This cover shields the top of a foam buoyancy block on a seafloor lander and carries a 6.3 kg current profiler and a 0.9 kg cable socket; two are needed a year, for sea water at 4 °C and a sunny deck some 40 K warmer. Measured outward (x) and rearward (y) from the lander's centre, the block spans x 33 to 595 and y ±595 inside frame faces at 600 mm and beside a beam whose face is at x 30, with 45 mm bevels on its outer corners and a well that must stay open to x 175 and y ±200, while M16 tie rods rise at x 100 and 500, y ±350, and hold the cover down by nuts on Ø50 mm washers. The profiler has four M6 screws on a Ø176 mm circle at 45° about (195, 440), the socket two at (195, −70 ± 42), and two handles 200 mm high, which a vehicle pulls with 500 N, have M8 screws 160 × 56 mm apart that reach steel plates under the cover, about (478, 235) with the long side along x and (400, −250) with it along y.

HDPE doesn't corrode and weighs almost nothing in water. It is a flat shape with many holes, so I rout it from 15 mm sheet to the block's own outline, with the well cut out of its inner edge.

Temperature sets the clearances. HDPE moves about 0.15 mm per metre and kelvin. A rod stands 403 mm from the middle of its pattern, so 40 K shifts its hole by 2.4 mm; Ø22 mm holes leave 3 mm round the rods. The outer edges move 3.6 mm and have 5 mm to the frame; the inner edge moves 1.6 mm and has 3 mm to the beam.

The two instruments are light, so their M6 screws go into threads in the sheet itself, 2.5 diameters deep. The handles are pulled, so their eight holes are plain Ø9 mm: the M8 screws pass through to the steel plates, which bear on the sheet's underside. The sheet carries the pull on to the tie rods' washers. The worse handle is the one along y, whose plate is only 80 mm wide across the span between the rods. Pulled straight up, its 500 N acts 100 mm from one pair of rods and 600 mm from the other, which makes 43 N m; over the plate's width that bends the 15 mm sheet to 14 MPa, against some 25 MPa at yield. Pulled along y at its crown, 200 mm up, it makes 100 N m. If the far rods alone held the sheet against that, with 143 N at 500 mm from the plate's end, a strip as wide as the plate would reach 24 MPa. The foam under the sheet and the sheet beside the plate take part of it, but there is little to spare.

CAD program (build123d, mm):

```python
"""Left cover. The origin is the lander's centre, with the underside on z = 0; x points to the lander's right, so distances outward are negative here."""

import math
from collections import namedtuple
from build123d import *

UP = (Align.CENTER, Align.CENTER, Align.MIN)
BOTH = (-1, 1)
PITCH = {3: 0.5, 4: 0.7, 5: 0.8, 6: 1, 8: 1.25, 12: 1.75, 16: 2, 20: 2.5}
TAP_DRILL = {3: 2.5, 4: 3.3, 5: 4.2, 6: 5, 8: 6.8, 12: 10.2, 16: 14, 20: 17.5}
CLEAR = {3: 3.4, 4: 4.5, 5: 5.5, 6: 6.6, 8: 9, 12: 13.5, 16: 17.5}
Drilled = namedtuple("Drilled", "at along d depth tap pitch tap_depth ream flat sink", defaults=(0, 0, 0, 0, False, 0))


def tapped(at, along, m, thread, depth):
    return Drilled(at, along, TAP_DRILL[m], depth, m, PITCH[m], thread)


def tapped_through(at, along, m, thickness):
    return tapped(at, along, m, thickness + 3 * PITCH[m], thickness + 5 * PITCH[m])


def circle_of(count, radius, start=0):
    return [(radius * math.cos(a), radius * math.sin(a)) for a in (math.radians(start + 360 * k / count) for k in range(count))]


def sin(degrees):
    return math.sin(math.radians(degrees))


def cos(degrees):
    return math.cos(math.radians(degrees))


CORNERS = ((-1, -1), (1, -1), (1, 1), (-1, 1))  # front left, front right, rear right, rear left
TRANSDUCER_X = 300
TRANSDUCER_Y = 400
FOAM_IN, FOAM_OUT, FOAM_BEVEL, COVER_T = 33, 595, 45, 15
WELL_X, WELL_Y, WELL_R = 175, 200, 30  # half length and half width of the well that must stay open, and its corner radius
SEAT_BEAM_Y = 350
TIE_X = (100, 500)
TIE_HOLE = 22
HANDLE_R = 80
HANDLE_SCREWS = [(sx * HANDLE_R, sy * 28) for sx, sy in CORNERS]  # through the cover into a tapped plate, which lies in a pocket of the foam
HANDLES = ((-478, 235, 0), (-400, -250, 90))  # x, y and heading
PROFILER_AT, PROFILER_SCREWS = (-195, 440), circle_of(4, 88, 45)
SOCKET_AT = (-195, -70)
LOGGER_AT = (380, 0)
SMALL_FOOT_SCREWS = ((0, -42), (0, 42))


def drill(holes):
    """Cuts drilled, tapped, reamed and countersunk holes into the part that is being built."""
    for hole in holes:
        with Locations(Plane(hole.at, z_dir=hole.along)):
            Cylinder((hole.ream or hole.d) / 2, hole.depth, align=UP, mode=Mode.SUBTRACT)
            if hole.tap:
                Cylinder(hole.tap / 2, hole.tap_depth, align=UP, mode=Mode.SUBTRACT)
            if hole.sink:
                Cone(hole.sink / 2, hole.d / 2, (hole.sink - hole.d) / 2, align=UP, mode=Mode.SUBTRACT)


HANDLE_HOLES = [(x + u * cos(a) - v * sin(a), y + u * sin(a) + v * cos(a), CLEAR[8]) for x, y, a in HANDLES for u, v in HANDLE_SCREWS]
TRANSDUCERS = [(TRANSDUCER_X, s * TRANSDUCER_Y) for s in BOTH]
COVER_TAPS = {-1: [(PROFILER_AT[0] + x, PROFILER_AT[1] + y) for x, y in PROFILER_SCREWS] + [(SOCKET_AT[0] + x, SOCKET_AT[1] + y) for x, y in SMALL_FOOT_SCREWS],
              1: [(u + x, v + y) for u, v in (LOGGER_AT, *TRANSDUCERS) for x, y in SMALL_FOOT_SCREWS]}


def tie_spots(side):
    return [(side * x, s * SEAT_BEAM_Y) for x in TIE_X for s in BOTH]


def buoyancy_plan(side):
    """The outline of a buoyancy module and of the cover on it."""
    with BuildSketch() as plan:
        with Locations((side * (FOAM_IN + FOAM_OUT) / 2, 0)):
            Rectangle(FOAM_OUT - FOAM_IN, 2 * FOAM_OUT)
        chamfer(plan.vertices().filter_by(lambda corner: abs(corner.X) > WELL_X), FOAM_BEVEL)
        RectangleRounded(2 * WELL_X, 2 * WELL_Y, WELL_R, mode=Mode.SUBTRACT)
        with Locations(*tie_spots(side)):
            Circle(TIE_HOLE / 2, mode=Mode.SUBTRACT)
    return plan.sketch


def cover_holes(side):
    return [tapped_through((x, y, COVER_T), (0, 0, -1), 6, COVER_T) for x, y in COVER_TAPS[side]]


side = -1
through = HANDLE_HOLES

with BuildPart() as piece:
    extrude(buoyancy_plan(side), amount=COVER_T)
    drill(cover_holes(side) + [Drilled((x, y, 0), (0, 0, 1), d, COVER_T) for x, y, d in through])

result = piece.part
```
